A robot's wrist fork has a belt drive in each of its two cheeks. Both cheeks are open outward and need closing against dust and spatter. Datum: the wrist's axis on the cover's seat; x runs back along the fork.

- Seat outline, the same on both sides: R57 round the datum, then a bar ±48 mm high to x 150 and ±45 at x 205.
- M4 threads at (−51, 0), (96, ±42) and (198, ±39).
- Near side: a Ø21 pulley hub stands 22 mm out of the seat at the datum, and a Ø32 pulley 16 mm at x 124.5, with a belt between.
- Far side: a hub stands 11 mm out at the datum, and a Ø26 pulley 5 mm at x 177.
- A gasket, 0.8 mm thick when squeezed, lies between. The wrist moves fast, so keep it light.
- 600 a year, two per robot.

Both seats have one outline that is symmetrical about x, so a single cover can serve both sides if it clears the taller drive. That halves the patterns. It is sand cast in A356, with its rim milled flat.

Most of the cover is only 15 mm high. From x 154 it slopes to 6 mm at the back, behind the far side's pulley. At that pulley's rear edge, x 190, 5.6 mm remain under the roof and the gasket adds 0.8 mm, so the pulley, 5 mm out, clears by about 1.4 mm. A raised channel, 26 mm high, runs from the wrist's axis to x 154 over the near side's belt. Under its 3.2 mm roof 22.8 mm remain and the gasket adds 0.8 mm, so the 22 mm hub clears by about 1.6 mm.

The side walls are 4.5 mm thick. Five bosses inside carry the screws. Their seats are sunk to 4 mm above the rim, so M4 screws of 12 mm reach the threads and the heads don't stand out where the cover is high.

The part in FreeCAD (millimetres):

```python
"""Fork cover."""

import math

import FreeCAD as App
import Part
from FreeCAD import Vector

STOCK = 3  # on cast faces that are machined
CLEAR = {3: 3.4, 4: 4.5, 5: 5.5, 6: 6.6, 8: 9, 10: 11, 12: 14}
FORK_R = 57
FORK_H = 48
FORK_ROOT_H = 45
FORK_KNEE = 150
FORK_BACK = 205
FORK_HALF = 62
FORK_SCREWS = [(-51, 0), (96, -42), (96, 42), (198, -39), (198, 39)]
CHEEK_FACE, CHEEK_TAIL, CHANNEL_TOP, CHANNEL_R, CHANNEL_HALF, CHANNEL_END, CHEEK_SEAT = 78, 69, 89, 40, 27, 154, 4


def arc(a, b, c):
    return Part.Arc(a, b, c).toShape()


def rounded(start, corners, end):
    """Edges from start to end by way of corners (x, y, corner radius)."""
    points = [start, *[Vector(x, y, 0) for x, y, _ in corners], end]
    edges = []
    last = start
    for i, (_, _, radius) in enumerate(corners, 1):
        p = points[i]
        u = (points[i - 1] - p).normalize()
        v = (points[i + 1] - p).normalize()
        half = u.getAngle(v) / 2
        a = p + u * (radius / math.tan(half))
        b = p + v * (radius / math.tan(half))
        middle = p + (u + v).normalize() * (radius / math.sin(half) - radius)
        edges += [Part.LineSegment(last, a).toShape(), arc(a, middle, b)]
        last = b
    return [*edges, Part.LineSegment(last, end).toShape()]


def turned(profile):
    """A profile of (diameter, z), revolved about the z axis."""
    points = [Vector(d / 2, 0, z) for d, z in profile]
    face = Part.Face(Part.makePolygon([*points, points[0]]))
    return face.revolve(Vector(0, 0, 0), Vector(0, 0, 1), 360)


def lofted(sections):
    return Part.makeLoft([wire.translated(Vector(0, 0, z)) for z, wire in sections], True, True)


def cheek(less=0, r=FORK_R, high=FORK_H, tail=((FORK_KNEE, FORK_H, 200), (FORK_BACK, FORK_ROOT_H, 8))):
    """The fork from the side: a round end on a bar."""
    *knee, (back, root, corner) = tail
    upper = [*[(x, y - less, radius) for x, y, radius in knee], (back - less, root - less, max(corner - less, 2))]
    lower = [(x, -y, radius) for x, y, radius in upper]

    def neck(side):
        """Start, middle and end of the fillet between the round end and the bar."""
        y = high + 25
        x = math.sqrt((r + 25) ** 2 - y ** 2)
        centre = Vector(x, side * y, 0)
        a = centre * ((r - less) / (r + 25))
        b = Vector(x, side * (high - less), 0)
        middle = centre + (a + b - centre * 2).normalize() * (25 + less)
        return a, middle, b

    a0, m0, b0 = neck(-1)
    a1, m1, b1 = neck(1)
    return Part.Wire([
        arc(a0, m0, b0),
        *rounded(b0, lower + upper[::-1], b1),
        arc(b1, m1, a1),
        arc(a1, Vector(less - r, 0, 0), a0),
    ])


def fork_cover_casting():
    face, tail, top = (y - FORK_HALF - 1 for y in (CHEEK_FACE, CHEEK_TAIL, CHANNEL_TOP))

    def channel(less):
        return cheek(less, CHANNEL_R, CHANNEL_HALF, ((CHANNEL_END, CHANNEL_HALF, 10),))

    def shell(side_wall, wall):
        ridge = lofted([(face - 3 - wall, channel(wall - 1)), (top - wall, channel(wall + 3))])
        ridge = ridge.makeFillet(6 - wall, [e for e in ridge.Edges if e.CenterOfMass.z > top - wall - 0.01])
        body = lofted([
            (-STOCK, cheek(side_wall)),
            (face - wall - 4, cheek(side_wall + 0.5)),
            (face - wall - 1.2, cheek(side_wall + 1.6)),
            (face - wall, cheek(side_wall + 4)),
        ])
        slope = Part.Face(Part.makePolygon([
            Vector(CHANNEL_END, -60, face - wall),
            Vector(FORK_BACK + 1, -60, tail - wall),
            Vector(FORK_BACK + 1, -60, top),
            Vector(CHANNEL_END, -60, top),
            Vector(CHANNEL_END, -60, face - wall),
        ])).extrude(Vector(0, 120, 0))
        return body.cut(slope).fuse(ridge).removeSplitter()

    boss = turned([(0, -STOCK), (10, -STOCK), (10.3, 2.5), (14, 6), (15, top), (0, top)])
    room = shell(4.5, 3.2).cut([boss.translated(Vector(x, y, 0)) for x, y in FORK_SCREWS])
    return shell(0, 0), room


outside, room = fork_cover_casting()

# rim
cuts = [Part.makeBox(274, 124, STOCK, Vector(75 - 137, -62, -STOCK))]
for x, y in FORK_SCREWS:
    # screw holes
    cuts.append(Part.makeCylinder(CLEAR[4] / 2, CHEEK_SEAT, Vector(x, y, 0)))
    # screw seats
    cuts.append(Part.makeCylinder(7.6 / 2, CHEEK_FACE - FORK_HALF - CHEEK_SEAT, Vector(x, y, CHEEK_SEAT)))

result = outside.cut(room).cut(cuts)
Part.show(result)
```
